- Spins the spark head of a toy. Measure along its axis from the upper face of the lower bearing sheet.
- Lower bearing: 0.5 mm sheet, hole 1.3 mm.
- Upper bearing: 0.5 mm sheet, underside at 12.74, hole 2.55 mm. A separate hub with a 2.4 mm journal runs in it. The hub has a 1.45 mm bore, its lower end is at 12.59, and it is pressed on last, from above.
- Driving wheel: 24 teeth, module 0.5, 25° pressure angle, shifted -0.25, 0.4 thick. Its axis leans 12° to this one, 7.77 mm away. It meets the pinion between 7.6 and 8.1.
- 0.9 N mm, up to 2,400 rpm.
- 50,000 pieces yearly.

At 2,400 rpm the shaft must run true, so pivot, leaves and pin are all turned from one bar of C360 brass, then hobbed. Seven leaves give the 24:7 step. They are 4.6 mm across and run from 1.1 to 8.9 mm, well past the driving wheel on both sides.

The foot is a 1.2 mm pivot, which keeps the rubbing radius small. Its heel stands just 0.05 mm off the lower sheet.

Above the leaves the blank is only 3.3 mm across, and the hob runs on through it. This barrel ends 0.15 mm under the upper sheet. It cannot pass the 2.55 mm hole, so it stops the rotor from rising. Beyond it a knurled pin, 1.47 mm across and 2.5 mm long, takes the hub with a 0.02 mm press. The hub can therefore be added after the frame is closed.

The part in FreeCAD (millimetres):

```python
"""Rotor pinion, foot down. Its z = 0 lies 0.5 mm above the upper face of the lower bearing sheet."""

import math
import FreeCAD as App
import Part
from FreeCAD import Vector

SHEET, BEND_R = 0.5, 0.5
GAP = 11.5
PLAY = 0.1
FOOT_ROOT = -24.2
HEAD_ROOT = -31.6
MODULE, PRESSURE, BACKLASH, SHIFT, ADDENDUM = 0.5, 25, 0.06, 0.25, 1.1
LEAVES = 7
FOOT_D = 1.2
PIVOT_OUT = 0.6
END_PLAY = 0.15
CHAMFER = 0.15
PIN_BORE = 1.45
PIN_TIGHT = 0.02
ROTOR_Y = -26.7
ROTOR_TILT = 12
ROTOR_NECK = 2
ROTOR_TEETH = (0.6, 8.4)
ROTOR_TOP = 14.6
ROTOR_BARREL = 3.3


def polar(length, angle):
    return Vector(length * math.cos(math.radians(angle)), length * math.sin(math.radians(angle)), 0)


LEAF_D = MODULE * (LEAVES + 2 * ADDENDUM)
KNURLED_PIN = PIN_BORE + PIN_TIGHT


def spline(points):
    curve = Part.BSplineCurve()
    curve.interpolate(points)
    return curve.toShape()


def gear(teeth, shift, tip_d):
    """An involute outline with its first tooth on +x, undercut as a hob leaves it."""
    alpha, pitch = math.radians(PRESSURE), MODULE * teeth / 2
    base, root = pitch * math.cos(alpha), pitch - (1.25 - shift) * MODULE
    tip = tip_d / 2

    def half(r):
        roll, along = math.acos(min(base / r, 1)), math.sqrt(max(r * r - root * root, 0))
        flank = (MODULE * (math.pi / 4 + shift * math.tan(alpha)) - BACKLASH / 2) / pitch + math.tan(alpha) - alpha - math.tan(roll) + roll
        hob = (MODULE * (math.pi / 4 - 1.25 * math.tan(alpha)) + BACKLASH / 2) / pitch + abs(math.atan(along / root) - along / pitch)
        return math.degrees(min(flank, math.pi / teeth - hob))

    radii, edges = [root + (tip - root) * k / 5 for k in range(6)], []
    for middle in (360 * k / teeth for k in range(teeth)):
        up, down = ([polar(r, middle + side * half(r)) for r in radii] for side in (-1, 1))
        edges += [spline(up), Part.Arc(up[-1], polar(tip, middle), down[-1]).toShape(), spline(down[::-1]),
                  Part.Arc(down[0], polar(root, middle + 180 / teeth), polar(root, middle + 360 / teeth - half(root))).toShape()]
    return Part.Face(Part.Wire(edges))


def spun(corners):
    """A turned piece, from the (radius, z) corners of its half section."""
    # Drawn on -x, in a gap between the leaves, so that the seam splits no leaf
    points = [Vector(-r, 0, z) for r, z in corners]
    section = Part.Face(Part.makePolygon(points + points[:1]))
    return section.revolve(Vector(0, 0, 0), Vector(0, 0, 1), 360)


def tongue_start(root, level, heading):
    """Each bearing sheet is a tongue bent 12° out of the frame. Where its middle leaves the bend, as (y, z) of the rotor."""
    middle = BEND_R + SHEET / 2
    start = Vector(root - ROTOR_Y, level, 0) + polar(middle, heading + 90) + polar(middle, heading - 90 + ROTOR_TILT)
    return App.Rotation(Vector(0, 0, 1), -ROTOR_TILT).multVec(start)


FOOT_TONGUE = (FOOT_ROOT, -SHEET / 2, 180)
HEAD_TONGUE = (HEAD_ROOT, GAP + SHEET / 2, 0)
FOOT_LEVEL, HEAD_LEVEL = (tongue_start(*tongue).y for tongue in (FOOT_TONGUE, HEAD_TONGUE))


def pivot_end(d, z, way, lead):
    """The chamfered end of a pivot, from the axis outward."""
    return [(0, z), (d / 2 - lead, z), (d / 2, z + way * lead)]


ROTOR_HEEL = FOOT_LEVEL + (SHEET + PLAY) / 2
ROTOR_SHOULDER = HEAD_LEVEL - SHEET / 2 - END_PLAY
ROTOR_PROFILE = [*pivot_end(FOOT_D, FOOT_LEVEL - SHEET / 2 - PIVOT_OUT, 1, 2 * CHAMFER), (FOOT_D / 2, ROTOR_HEEL), (ROTOR_NECK / 2, ROTOR_HEEL), (ROTOR_NECK / 2, ROTOR_TEETH[0]),
                 (LEAF_D / 2, ROTOR_TEETH[0]), (LEAF_D / 2, ROTOR_TEETH[1]), (ROTOR_BARREL / 2, ROTOR_TEETH[1]), (ROTOR_BARREL / 2, ROTOR_SHOULDER), (KNURLED_PIN / 2, ROTOR_SHOULDER),
                 *pivot_end(KNURLED_PIN, ROTOR_TOP, -1, 2 * CHAMFER)[::-1]]
profile = ROTOR_PROFILE
teeth = LEAVES
tip_d = LEAF_D

low, high = min(z for _, z in profile), max(z for _, z in profile)
leaves = gear(teeth, SHIFT, tip_d + 0.02).translated(Vector(0, 0, low)).extrude(Vector(0, 0, high - low))
pinion = spun(profile).common(leaves)

result = pinion
Part.show(result)
```
